- Body of a narrow vertical ball-screw module; 200 a year.
- Datum: x from the servo face downwards, y from the centreline, z from the mounting back. End plates at x 20 and 410.
- Adapter on the back: M5 screws at x 120 and 352, y ±20; 5 mm dowels at x 141 and 331, y −20.
- One rail, 20 wide, underside z 9, on the centreline: M5 every 60 from x 116 to 356.
- Two bearing blocks, also on z 9, fill y ±30 and straddle the rail's line with legs from y ±13. They have M5 threads underneath at y ±20.5, x 42, 72 and 397. They must line up with the rail.
- The carriage runs within y ±31; its wings pass above z 58.5, out to y ±37.5.
- Switches and a socket hang on the outside by M3 nuts.
- Thrust 360 N, 1.1 kN at peak; tool 8 kg.

Rail and bearing blocks must share one line, yet there is no room for shoulders at the sides. So a kerb 3 mm wide and 3 mm high runs along the floor: the rail bears on one side of it, at 10 mm from the centreline, and a leg of each block on the other, at 13 mm.

The section is extruded in 6063-T6, then back, floor, kerb and ends are milled.

The blocks fill the channel, so they have no feet to screw down from above. They are held from the back, by screws sunk 5.5 mm into the 9 mm floor. The same 9 mm gives thread to the rail's and the adapter's screws.

The walls are 5.5 mm thick, 1 mm clear of the carriage's body, and end at z 57, 1.5 mm under its wings. Each has two T-slots for M3 nuts, which leave 1.7 mm of wall behind them. That is thin, but they carry only switches and socket.

The model, in CadQuery:

```python
"""Z channel."""

import math
import cadquery as cq

Z_L = 415
Z_RISE = 236  # from the servo face to the middle of the adapter's holes
KERB_H = 3
SLOT_MOUTH, SLOT_WIDE, SLOT_LIP, SLOT_DEEP = 3.3, 5.8, 1.2, 3.8  # T-slot for an M3 nut
RAIL_PITCH = 60
Z_WIDTH = 75
Z_PLATE_T, Z_CAP_T = 20, 5
Z_WALL_H, Z_WALL_IN, Z_SLOTS = 57, 32, (10.5, 33.5)
Z_FLOOR, Z_FLOOR_HALF, Z_KERB = 9, 29, 3  # the rail bears on one side of the kerb, both bearing blocks on the other
Z_LEG_Y = 20.5
Z_HOLD_X = (42, 72)
Z_IDLE_T = 26
Z_RAIL_START, Z_RAIL_L = 106, 260
Z_MOUNT, Z_MOUNT_DOWEL = (116, 20), 95  # the adapter's screws: x from the middle of its holes, and y; its dowels: x from there
RAIL_W = 20  # profile rail, size 20

Z_HALF = Z_WIDTH / 2
Z_TUNNEL = RAIL_W / 2 + Z_KERB
Z_IDLE_FACE = -Z_CAP_T - Z_IDLE_T
Z_IDLE_X = Z_IDLE_FACE + Z_IDLE_T / 2
SIDES = (-1, 1)

# M5 screws
THREAD, CLEARANCE, HEAD_SEAT, HEAD_SUNK = 5, 5.5, 10, 5.5
LEAD_IN = 0.5
SLIP = 5.03


def row(middle, length, pitch, margin):
    """As many evenly spaced places as fit."""
    count = int((length - 2 * margin) // pitch) + 1
    return [middle + (k - (count - 1) / 2) * pitch for k in range(count)]


def t_slot(face, z):
    lip, floor, mouth, wide = face - SLOT_LIP, face - SLOT_DEEP, SLOT_MOUTH / 2, SLOT_WIDE / 2
    return [
        (face, z - mouth), (lip, z - mouth), (lip, z - wide), (floor, z - wide, 0.5),
        (floor, z + wide, 0.5), (lip, z + wide), (lip, z + mouth), (face, z + mouth),
    ]


def z_channel_section():
    """Corners in y and z; a third number rounds its corner."""
    side = [
        (Z_HALF, 0, 1),
        *[c for z in Z_SLOTS for c in t_slot(Z_HALF, z)],
        (Z_HALF, Z_WALL_H, 1),
        (Z_WALL_IN, Z_WALL_H, 1),
        (Z_WALL_IN, Z_FLOOR - 1, 0.5),
        (Z_FLOOR_HALF, Z_FLOOR - 1, 0.5),
        (Z_FLOOR_HALF, Z_FLOOR),
    ]
    edge, top = RAIL_W / 2, Z_FLOOR + KERB_H
    kerb = [
        (Z_TUNNEL, Z_FLOOR), (Z_TUNNEL, top - LEAD_IN), (Z_TUNNEL - LEAD_IN, top),
        (edge + LEAD_IN, top), (edge, top - LEAD_IN), (edge, Z_FLOOR),
    ]
    return side + [(-c[0], *c[1:]) for c in reversed(side + kerb)]


def bar(corners, start, end):
    """A section drawn out along x."""
    body = (
        cq.Workplane("YZ")
        .workplane(offset=start)
        .polyline([c[:2] for c in corners])
        .close()
        .extrude(end - start)
    )
    for radius in sorted({c[2] for c in corners if len(c) > 2}):
        spots = [c[:2] for c in corners if c[2:] == (radius,)]
        body = (
            body.edges("|X")
            .filter(lambda e: any(math.dist((e.Center().y, e.Center().z), s) < 1e-4 for s in spots))
            .fillet(radius)
        )
    return body


part = bar(z_channel_section(), Z_PLATE_T, Z_L - Z_CAP_T)

# All holes are drilled from the underside, where local y points to -y
underside = cq.Workplane(cq.Plane(origin=(0, 0, 0), xDir=(1, 0, 0), normal=(0, 0, -1)))

rail = [(x, 0) for x in row(Z_RAIL_START + Z_RAIL_L / 2, Z_RAIL_L, RAIL_PITCH, 10)]
mount = [(Z_RISE + i * Z_MOUNT[0], j * Z_MOUNT[1]) for i in SIDES for j in SIDES]
# housing and idle block
held = [(x, side * Z_LEG_Y) for x in (*Z_HOLD_X, Z_L + Z_IDLE_X) for side in SIDES]
# adapter dowels
dowel = [(Z_RISE + side * Z_MOUNT_DOWEL, Z_MOUNT[1]) for side in SIDES]

result = (
    part.copyWorkplane(underside)
    .pushPoints(rail + mount)
    .hole(THREAD)
    .pushPoints(held)
    .cboreHole(CLEARANCE, HEAD_SEAT, HEAD_SUNK)
    .pushPoints(dowel)
    .cskHole(SLIP, SLIP + 2 * LEAD_IN, 90)
)
```
